- Headlamp front for a toy truck: passes the light of a white LED and keeps fingers off it.
- Datum: floor of the seat in the black lamp mask. The seat is 5.4 mm across and 2.6 mm deep, open to the rear. From its floor a 3.8 mm hole runs 1.2 mm forward to the floor of a lamp recess, which lies about 3 mm behind the mask's face.
- The LED comes from behind on the same axis: 3.0 mm across with a domed nose that reaches 4.2 mm ahead of a 3.8 mm flange. It has no other holder.
- It may get a poke from a small finger, and must have no sharp edge.
- 120,000 a year, two per toy.

The LED has no holder, so the lens becomes one. It is a small cap in clear PC: light has to pass, and PC takes a poke without cracking.

A sleeve 5.2 across and 4.4 long glues into the seat and reaches 1.8 out behind it. The LED slides into a bore of 3.2, which leaves a wall of 1.0, and its flange stops on the sleeve's end. The bore has 0.2 of play, so a drop of glue under the flange keeps the LED from sliding out again. The nose then ends 0.1 short of the bore's bottom, which is rounded by 1.3 to follow the dome.

In front, a plug of 3.6 passes the hole with 0.2 of play. It is 3 long, so 1.8 shows in the recess, and its tip stays about 1.3 behind the mask's face. Its edge is rounded by 1.5, which makes it nearly a dome. The step between plug and sleeve means that it cannot be pulled out forwards.

The bore tapers slightly and is cored by a polished pin, since any scratch there would show when lit.

The part in build123d (millimetres):

```python
"""Lens."""

from functools import cache
from build123d import *

PLAY = 0.2
LENS_D = 3.6
LENS_SLEEVE = (5.2, 4.4)
LED_D = 3


@cache
def make_lens():
    """A clear cap along z that takes the nose of a 3 mm LED (T-1); its sleeve is glued into the mask."""
    d, long = LENS_SLEEVE
    with BuildPart() as lens:
        Cylinder(d / 2, long, align=(Align.CENTER, Align.CENTER, Align.MAX))
        Cylinder(LENS_D / 2, 3, align=(Align.CENTER, Align.CENTER, Align.MIN))
        fillet(lens.edges().sort_by(Axis.Z)[-1], 1.5)
        with Locations((0, 0, -long)):
            Cone((LED_D + PLAY) / 2 + 0.04, (LED_D + PLAY) / 2, long - 0.1, align=(Align.CENTER, Align.CENTER, Align.MIN), mode=Mode.SUBTRACT)
        fillet([e for e in lens.edges() if abs(e.center().Z + 0.1) < 0.01], 1.3)
    return lens.part


result = make_lens()
```
